An electron density probe rides at the end of a satellite boom, and this is the boom's long member, three a year. Measure from its root, which stands on the floor of a socket 34 mm deep with a 28.675 mm bore. A sleeve of the same bore takes the last 36 mm, up to a shoulder at 862 mm, and carries 0.25 kg of electrodes. An instrument can slides over it on 28.97 mm seats, at 35 to 41 mm and at 117 to 128 mm. Three thin leads run inside: they pass into the can at 48 mm through a bush for a 10 mm hole, and one leaves at 20 mm, a quarter turn away, through a 6 mm socket. Held level on the bench, the tip may sag 2 mm. It works in sunlight and vacuum.

The seats ask for a straight round tube, and the sag and the leads decide its wall. I saw 28.575 mm 6061 tube to 862 mm. It slips into the socket and the sleeve with 0.05 mm all round for adhesive, and the can slides along it to its place.

A 1.6 mm wall gives a second moment of about 12,400 mm⁴. The electrodes' 2.5 N then bend the tip by 0.6 mm and the tube's own weight adds 0.3 mm, so it sags about 1 mm. The bore of 25.4 mm has ample room for three leads.

There are only two holes, each through one wall: 10 mm at 48 mm, inside the can, and 6 mm at 20 mm, a quarter turn round, so they don't weaken the same side. The tube is painted light grey after drilling, with the first 41 mm and the last 36 mm masked. Adhesive holds the socket, the can's back and the sleeve there, and it needs bare metal; paint would also fill the 0.05 mm gap.

The part in build123d (millimetres):

```python
"""Density tube."""

from build123d import *

EDGE_BREAK = 0.4  # chamfer on a cut edge that a hand meets
BUSH_HOLE = 10
SOCKET_FLOOR = 6
PROBE_D = 28.575
PROBE_WALL = 1.6
LEAD_HOLE = 6
LEAD_AT = 26
DENSITY_L = 862
CAN_BACK = 6
CAN_AT = 41


def polar(r, az, z=0):
    return Rot(0, 0, az) * Pos(r, 0, z)


def radial(az, r, z):
    return polar(r, az, z) * Rot(0, 90, 0)


CAN_LEAD_AT = CAN_AT + CAN_BACK + 7


def outline(*points, on=Plane.XY, rounds=None, breaks=()):
    """A face through points. A third number is the radius of the arc that arrives there, positive clockwise; rounds gives corners their radius, and breaks lists those that are chamfered."""
    with BuildSketch() as sketch:
        with BuildLine():
            for a, b in zip(points, points[1:] + points[:1]):
                RadiusArc(a[:2], b[:2], b[2]) if len(b) == 3 else Line(a[:2], b[:2])
        make_face()
        for k, radius in (rounds or {}).items():
            fillet(sketch.vertices().sort_by_distance(points[k][:2])[0], radius)
        for k in breaks:
            chamfer(sketch.vertices().sort_by_distance(points[k][:2])[0], EDGE_BREAK)
    face = sketch.face()
    return on * (face if face.normal_at().Z > 0 else -face)


def section(*points, rounds=None, breaks=()):
    """Half the section of a round piece, as (radius, height)."""
    return outline(*points, on=Plane.XZ, rounds=rounds, breaks=breaks)


def cut(places, *points):
    with Locations(*places):
        add(Solid.revolve(section(*points), 360, Axis.Z), mode=Mode.SUBTRACT)


def drill(places, d, depth, point=False, above=1):
    cut(places, (0, above), (d / 2, above), (d / 2, -depth), (0, -depth - 0.3 * d * point))


def make_tube(d, wall, length):
    with BuildPart() as tube:
        with BuildSketch():
            Circle(d / 2)
            if wall:
                Circle(d / 2 - wall, mode=Mode.SUBTRACT)
        extrude(amount=length)
    return tube.part


def make_probe_tube(length):
    with BuildPart() as tube:
        add(make_tube(PROBE_D, PROBE_WALL, length))
        drill([radial(-90, PROBE_D / 2, LEAD_AT - SOCKET_FLOOR)], LEAD_HOLE, 4)
    return tube.part


with BuildPart() as tube:
    add(make_probe_tube(DENSITY_L))
    drill([radial(0, PROBE_D / 2, CAN_LEAD_AT - SOCKET_FLOOR)], BUSH_HOLE, 4)  # into the can

result = tube.part
```
